Inside a drone's outrunner motor, one part holds the wound stator and both bearings. Heights start at its mounting face. The housing has a 42.1 mm recess, 1 mm deep, and four M3 clearance holes on a 32 mm circle, with screws from below. The stator's bore is 38.06 mm, its stack is 20 mm high, and its windings hang 3 mm below the stack. Two 12 x 24 x 6 bearings carry the shaft. Propeller thrust of 150 N pulls the upper one upward, and a 30 N spring pushes the lower one from beneath. Torque peaks at 7.6 N·m. The rotor cap's underside, 32 mm up, carries a fan that needs air from under the stator. 1,200 a year.

Bearing fits decide the process, so I turn the hub from 6061-T6, with bearing bore and foot cut in one chucking to keep the shaft square to the housing. The upper seat is 23.99 mm for a press fit. The lower is 24.01, so that ring can slide under its spring.

Thrust pulls upward, so the upper bearing sits beneath a lip 1.5 mm thick. Thrust and spring together, 180 N, shear that lip with under 2 MPa. The bearings' centres are 20.5 mm apart, as far as the 28 mm height allows with the lip on top.

The foot is 42 mm wide and 7.5 high. It fills the recess and keeps the windings 3.5 mm clear of the housing, and the 38 mm body above takes the bonded stator. Four blind M3 threads enter from below. For air, eight radial holes of 4 mm in the foot meet eight upright ones of 4.5 mm, which open under the fan. They sit in pairs between the screws, and 1.25 mm of wall remains on either side.

CAD program (build123d, mm):

```python
"""Stator hub."""

from functools import cache
from math import cos, radians, sin
from build123d import *

PITCH = {3: 0.5, 4: 0.7, 5: 0.8}
BEARING_D = 24
BEARING_W = 6
FIXED_SEAT = 23.99
FLOATING_SEAT = 24.01
HUB_H = 28
HUB_FOOT_D = 42
HUB_FOOT_H = 7.5
HUB_D = 38
HUB_LIP = 1.5
HUB_PCD = 32


def polar(r, angle):
    return r * cos(radians(angle)), r * sin(radians(angle))


def square(pcd):
    """Four holes on a circle."""
    return [polar(pcd / 2, 45 + 90 * k) for k in range(4)]


def aimed(at, way):
    """A place whose z points that way."""
    return Location(Plane(at, z_dir=way))


@cache
def turned(profile, axis=Axis.Z):
    """A body of revolution from (radius, length) corners."""
    with BuildPart() as part:
        with BuildSketch(Plane.XZ if axis == Axis.Z else Plane.XY):
            Polygon(*(profile if axis == Axis.Z else [(z, r) for r, z in profile]), align=None)
        revolve(axis=axis)
    return part.part


def bores(places, d, depth, point=False):
    """Holes of the piece being built, sunk along -z of each place; blind ones end in the drill's point."""
    tool = turned(((0, 0), (d / 2, 0), (d / 2, -depth), (0, -depth - point * 0.3 * d)))
    return [place * tool for place in places]


def openings(holes):
    """Cutters for holes through a skin, each given as place, diameter and depth."""
    return [bore for place, d, depth in holes for bore in bores([place * Pos(0, 0, 1)], d, depth + 1)]


def tapped(d, thread, depth):
    """A blind tapped hole along -z."""
    core = (d - PITCH[d]) / 2
    return turned(((0, 1), (d / 2, 1), (d / 2, -thread), (core, -thread), (core, -depth), (0, -depth - 0.6 * core)))


HUB_OUTSIDE = ((HUB_FOOT_D / 2 - 0.4, 0), (HUB_FOOT_D / 2, 0.4), (HUB_FOOT_D / 2, HUB_FOOT_H), (HUB_D / 2, HUB_FOOT_H), (HUB_D / 2, HUB_H - 1), (HUB_D / 2 - 0.5, HUB_H))
HUB_STEP = HUB_H - HUB_LIP - BEARING_W - 0.5
HUB_INSIDE = ((BEARING_D / 2 + 0.5, 0), (FLOATING_SEAT / 2, 0.5), (FLOATING_SEAT / 2, HUB_STEP), (FIXED_SEAT / 2, HUB_STEP + 0.5), (FIXED_SEAT / 2, HUB_H - HUB_LIP),
              (BEARING_D / 2 - 1.5, HUB_H - HUB_LIP), (BEARING_D / 2 - 1.5, HUB_H))
HUB_TAP, HUB_DRILL = 8, 10
HUB_VENT_R, HUB_VENT_D, HUB_VENT_ANGLES, HUB_INLET_D = HUB_PCD / 2 - 0.5, 4.5, [90 * k + a for k in range(4) for a in (-15, 15)], 4
HUB_VENTS = [polar(HUB_VENT_R, angle) for angle in HUB_VENT_ANGLES]
HUB_INLETS = [aimed((*polar(HUB_FOOT_D / 2, angle), HUB_FOOT_H / 2), (*polar(1, angle), 0)) for angle in HUB_VENT_ANGLES]  # air reaches the vents from under the stator


@cache
def make_stator_hub():
    with BuildPart() as part:
        add(turned((*HUB_OUTSIDE, *HUB_INSIDE[::-1])))
        add([Pos(x, y) * Rot(180, 0, 0) * tapped(3, HUB_TAP, HUB_DRILL) for x, y in square(HUB_PCD)], mode=Mode.SUBTRACT)
        add(openings([(Pos(x, y, HUB_H), HUB_VENT_D, HUB_H + 1) for x, y in HUB_VENTS]), mode=Mode.SUBTRACT)
        add(bores(HUB_INLETS, HUB_INLET_D, HUB_FOOT_D / 2 - HUB_VENT_R, point=True), mode=Mode.SUBTRACT)
    return part.part


result = make_stator_hub()
```
